A gear in a robot's arm drive has to be held on its shaft. The shaft is 12 mm across and ends 0.5 mm below the gear's flat front face. An M4 cap screw with a 7 mm head goes into the shaft's end.

We need the piece between screw head and gear. The gear's bore is 12 mm with a 0.3 mm chamfer, and its keyway opens into the front face up to 7.7 mm from the axis. Beyond 21 mm from the axis the gear has holes. The screw is 12 mm long and should keep at least 8 mm in the thread.

The same screw clamps the shaft's bearings through the gear, and takes up to about 2.5 kN of thrust from a hypoid pinion at the shaft's far end. The shaft runs in oil at up to 1,870 rpm. We build 1,500 a year.

The screw head is smaller than the shaft, so it can't reach the gear by itself. A flat disc bridges the gap. I make it 16 mm across: it covers the chamfered bore and the keyway's 7.7 mm reach, and bears on a ring of about 76 mm², less the keyway.

It is 3 mm thick, because preload and thrust bend it between the head and that ring. With the 0.5 mm gap this leaves 12 − 3.5 = 8.5 mm of screw in the thread. The 4.5 mm hole gives the screw normal clearance; the disc needs no exact centring at this speed.

C45 is harder under the screw head than plain sheet steel. The disc has no bend or step, so laser cutting makes it complete. It is then tumbled, to free the oil room of burrs, and blackened.

CAD program (FreeCAD, mm):

```python
"""End plate M4."""

import FreeCAD as App
import Part
from FreeCAD import Vector

CLEARANCE = {3: 3.4, 4: 4.5, 5: 5.5, 6: 6.6, 8: 9, 10: 11}
END_PLATE = {3: (12, 2.5), 4: (16, 3), 6: (24, 3), 10: (34, 8)}  # by screw: outside, thickness


def rod(d, z0, z1, bore=0):
    base = Vector(0, 0, z0)
    solid = Part.makeCylinder(d / 2, z1 - z0, base)
    if bore:
        solid = solid.cut(Part.makeCylinder(bore / 2, z1 - z0, base))
    return solid


def end_plate(size):
    return rod(END_PLATE[size][0], 0, END_PLATE[size][1], bore=CLEARANCE[size])


def make_end_plate_m4():
    return end_plate(4)


result = make_end_plate_m4()
Part.show(result)
```
